Design the step and floor at the reel end of a greenhouse spray trolley. People climb on with wet boots, and a hose reel's stand is bolted down through it. x runs along the trolley, y across it from the middle.

- Supports, all level: two steel tubes 38.1 mm wide at y ±100, along the whole length, and two 19 mm wide at y ±216, from x −611 to 34.
- Surround: a 25.4 mm round tube, its centreline at y ±248 and x −690, with corners of 100 mm radius. Its centre is 6.35 mm below the supports' tops.
- A box wall stands at x 10.
- Stand: 25.4 mm square tubes lying flat, two at y ±150 and two at x −559.3 and −144.7. M10 bolts pass down at those two x values, y ±100.
- Load: 1,000 N under one foot, anywhere.
- Low weight matters.
- 60 a year.

Wet boots need a tread, and low weight points to aluminium. I use 5052-H32 sheet, punched and embossed on a turret press, so one machine makes holes, tread and outline with small tools, not a die of the deck's size. The two round corners are nibbled.

The widest gap between supports is 162 mm. A foot in its middle gives 1,000 × 162 / 4 = 40.5 N m. Spread over some 200 mm of sheet, that is 131 MPa at 3.04 mm thick; 2 mm sheet would see about 300 MPa and stay bent.

The sheet measures 685 × 468 mm. Its corners of 86 mm radius follow the surround with about 3 mm of gap, and it ends 1 mm short of the box.

The tread is 30 × 5 mm bars, 1.5 mm high, set at alternate 45° angles. It stops where the stand's tubes lie, so they sit flat. Four 11 mm holes pass the stand's bolts, and four of 5.5 mm take screws into the inner supports.

CAD program (build123d, mm):

```python
"""Deck."""

from math import cos, radians
from build123d import *

X, Y, Z = Vector(1, 0, 0), Vector(0, 1, 0), Vector(0, 0, 1)
SIDES = (-1, 1)
CUT = Mode.SUBTRACT
SHEET = 3.04
TUBE = 25.4
HALF = TUBE / 2
CLEAR = {3: 3.4, 4: 4.5, 5: 5.5, 6: 6.6, 8: 9, 10: 11, 12: 12.5, 14: 15.5, 16: 16.5, 22: 22.5, 30: 30.5}
RING_Y = 248
RING_X = (-690, 790)
RING_R = 100
LONG_Y = 100
DECK_X, DECK_Y, DECK_R = (RING_X[0] + 14, 9), RING_Y - 14, RING_R - 14
DECK_SCREW_X = (-645, -25)
TREAD_PITCH, TREAD_L, TREAD_W, TREAD_H = 42, 30, 5, 1.5
STAND_X, STAND_Y = (-572, -132), 150
STAND_CROSS_X = (STAND_X[0] + HALF, STAND_X[1] - HALF)
STAND_BOLTS = [(x, s * LONG_Y) for x in STAND_CROSS_X for s in SIDES]


def at(x=0, y=0, z=0, up=Z, side=None):
    """A place whose own z points along up, and whose own x along side."""
    up = Vector(up).normalized()
    if side is None:
        side = Y if abs(up.X) > 0.9 else X
    return Location(Plane((x, y, z), x_dir=side - up * side.dot(up), z_dir=up))


def holes(d, points, up=Z):
    with Locations(*[at(*point, up=up) for point in points]):
        Hole(d / 2)


def tread_spots(x, half_width, keep_off):
    """Places and angles of the tread's bars, but for those in the rectangles (x0, x1, y0, y1) that stay flat."""
    columns, rows = int((x[1] - x[0] - 10) // TREAD_PITCH), int((2 * half_width - 10) // TREAD_PITCH)
    spots = [(sum(x) / 2 + (i - (columns - 1) / 2) * TREAD_PITCH, (j - (rows - 1) / 2) * TREAD_PITCH, 45 if (i + j) % 2 else -45) for i in range(columns) for j in range(rows)]
    reach = (TREAD_L - TREAD_W) / 2 * cos(radians(45)) + TREAD_W / 2 + TREAD_H
    return [(u, v, a) for u, v, a in spots if not any(x0 - reach < u < x1 + reach and y0 - reach < v < y1 + reach for x0, x1, y0, y1 in keep_off)]


def emboss_tread(spots):
    with BuildPart(mode=Mode.PRIVATE) as bar:
        with BuildSketch():
            SlotOverall(TREAD_L + 2 * TREAD_H, TREAD_W + 2 * TREAD_H)
        extrude(amount=TREAD_H, taper=45)
    for height, mode in ((SHEET, Mode.ADD), (0, CUT)):
        with Locations(*[Pos(x, y, height) * Rot(Z=a) for x, y, a in spots]):
            add(bar.part, mode=mode)


def around(points, r):
    return [(x - r, x + r, y - r, y + r) for x, y in points]


DECK_HOLES = [(x, s * LONG_Y) for x in DECK_SCREW_X for s in SIDES]
DECK_TREAD = tread_spots(DECK_X, DECK_Y, [
    *((*STAND_X, s * STAND_Y - HALF + 1, s * STAND_Y + HALF - 1) for s in SIDES),
    *((x - HALF + 1, x + HALF - 1, -STAND_Y, STAND_Y) for x in STAND_CROSS_X),
    *around(DECK_HOLES, 5.5), *around([(DECK_X[0], s * DECK_Y) for s in SIDES], 30)])

with BuildPart() as piece:
    with BuildSketch() as outline:
        with Locations((sum(DECK_X) / 2, 0)):
            Rectangle(DECK_X[1] - DECK_X[0], 2 * DECK_Y)
        fillet(outline.vertices().group_by(Axis.X)[0], DECK_R)
    extrude(amount=SHEET)
    holes(CLEAR[5], DECK_HOLES)
    holes(CLEAR[10], STAND_BOLTS)
    emboss_tread(DECK_TREAD)

result = piece.part
```
